An exoskeleton's thigh changes length by a flat bar sliding in a link's open channel. This part closes the channel.

- Positions are below the hip axis, on the link's centreline. The link is 54 mm wide and ends at 245 mm. Its channel, 35.2 mm wide, starts at 56 mm and runs out through the end; each wall is 9.4 mm thick.
- The bar always overlaps the link's last 60 mm.
- In single stance a sideways moment of 97 N m acts over that overlap. The lid takes one side of the couple, up to 2.4 kN, on either half of it.
- A plate slides past 3.9 mm above the link's face.
- Two cover screws of 2.9 mm pass at ±22.3 mm, 63.5 mm down.
- Keep it light. 200 a year.

With 3.9 mm between link and passing plate, the lid is a flat 3 mm sheet of 7075-T6, laser-cut, with countersunk screws. Nothing stands proud, and 0.9 mm stays free.

It follows the link's 54 mm width from 56 to 245 mm. Eight M3 screws stand on the middle of the channel's walls, at 92, 170, 220 and 240 mm. The 2.4 kN acts near 235 or 195 mm, depending on the moment's direction; either way it falls between two pairs, with at most 0.9 kN a screw.

A 26 × 65 mm window saves weight. Its lower edge is at 165 mm, 20 mm above the bar's end at the least overlap, so the loaded zone stays whole. Two 3.4 mm holes pass the cover screws.

The part in build123d (millimetres):

```python
"""Thigh lid."""

from collections import namedtuple
from build123d import *

PLAY = 0.1  # round a sliding bar, each side
REAM_ROOM = 1
PITCH = {2: 0.4, 3: 0.5, 4: 0.7, 5: 0.8, 6: 1, 8: 1, 20: 1.5}  # M8 and M20 are fine threads
CLEAR = {3: 3.4, 4: 4.5, 5: 5.5, 6: 6.6}


def pairs(x, ys):
    return [(side * x, y) for y in ys for side in (-1, 1)]


BAR_W = 35
LINK_W = 54
LID_T = 3
THIGH_LINK, SHANK_LINK, CHANNEL_FROM = 245, 318, 56  # below the joint's axis
CHANNEL_W = BAR_W + 2 * PLAY
RAIL_X = (LINK_W + CHANNEL_W) / 4
OVERLAP = 60
TOP_COVER_SCREWS = pairs(RAIL_X, (-63.5,))
SHIN_DOWN = 125
SHIN_RAIL_SCREWS = pairs(RAIL_X, (-SHIN_DOWN,))
UP = (Align.CENTER, Align.CENTER, Align.MIN)
DOWN = (Align.CENTER, Align.CENTER, Align.MAX)


def outline(corners):
    """A face through corners (x, y) or (x, y, radius)."""
    face = Face(Wire.make_polygon([c[:2] for c in corners]))
    for x, y, radius in (c for c in corners if len(c) > 2 and c[2]):
        face = face.fillet_2d(radius, [face.vertices().sort_by_distance((x, y, 0))[0]])
    return face if face.normal_at().Z > 0 else -face


def posts(spots, d, z0, z1, mode=Mode.ADD):
    """Cylinders along z."""
    with Locations(*[(x, y, min(z0, z1)) for x, y in spots]):
        Cylinder(d / 2, abs(z1 - z0), align=UP, mode=mode)


def holes(spots, d, z0, z1):
    posts(spots, d, z0, z1, Mode.SUBTRACT)


def slab(face, z0, z1, mode=Mode.ADD):
    extrude(Pos(0, 0, z0) * face, amount=z1 - z0, dir=(0, 0, 1), mode=mode)


def rounded(x, y, radius):
    """A rectangle between limits, with round corners."""
    return outline([(x[0], y[0], radius), (x[1], y[0], radius), (x[1], y[1], radius), (x[0], y[1], radius)])


def about(size, middle=0):
    return middle - size / 2, middle + size / 2


def on_top(spots, z):
    return [Pos(x, y, z) for x, y in spots]


def bored(mouths, d, depth):
    with Locations(*mouths):
        Cylinder(d / 2, depth, align=DOWN, mode=Mode.SUBTRACT)


def run_out(m):
    """How much deeper than its thread a blind hole is drilled."""
    return 3 * PITCH[m]


def tapped(mouths, m, depth):
    bored(mouths, m - PITCH[m], depth + run_out(m))
    bored(mouths, m, depth)


Holes = namedtuple("Holes", "kind mouths d depth sink", defaults=(0,))


def drilled(*sets):
    for kind, mouths, d, depth, sink in sets:
        (tapped if kind == "blind tap" else bored)(mouths, d, depth)
        if kind == "blind":
            with Locations(*[mouth * Pos(0, 0, -depth) for mouth in mouths]):
                Cone(0, d / 2, 0.3 * d, align=DOWN, mode=Mode.SUBTRACT)
        if kind == "blind ream":
            bored(mouths, reamer_pilot(d), depth + REAM_ROOM)
        if sink:
            sunk(mouths, sink)


def reamer_pilot(d):
    return d - 0.25 if d > 13 else round(d - 0.2, 1)


def sunk(mouths, d):
    """Cones of 90 degrees, d wide at the face: countersinks and lead-ins."""
    with Locations(*mouths):
        Cone(max(d / 2 - 4, 0.5), d / 2, min(4, d / 2 - 0.5), align=DOWN, mode=Mode.SUBTRACT)


def countersink(m):
    return 2.24 * m  # ISO 10642


def lid_screws(length):
    return pairs(RAIL_X, (-92, 75 - length, 25 - length, 5 - length))


def lid_outline(length):
    with BuildSketch() as sketch:
        add(rounded(about(LINK_W), (-length, -CHANNEL_FROM), 2))
        add(rounded(about(26), (OVERLAP + 20 - length, -100), 12), mode=Mode.SUBTRACT)
        if length == SHANK_LINK:
            with Locations(*SHIN_RAIL_SCREWS):
                Circle(CLEAR[5] / 2, mode=Mode.SUBTRACT)
    return sketch.face()


def lid_holes(length):
    return Holes("drill", on_top(lid_screws(length), LID_T), CLEAR[3], LID_T, countersink(3))


length = THIGH_LINK
cover_screws = TOP_COVER_SCREWS

with BuildPart() as lid:
    slab(lid_outline(length), 0, LID_T)
    holes(cover_screws, CLEAR[3], 0, LID_T)
    drilled(lid_holes(length))

result = lid.part
```
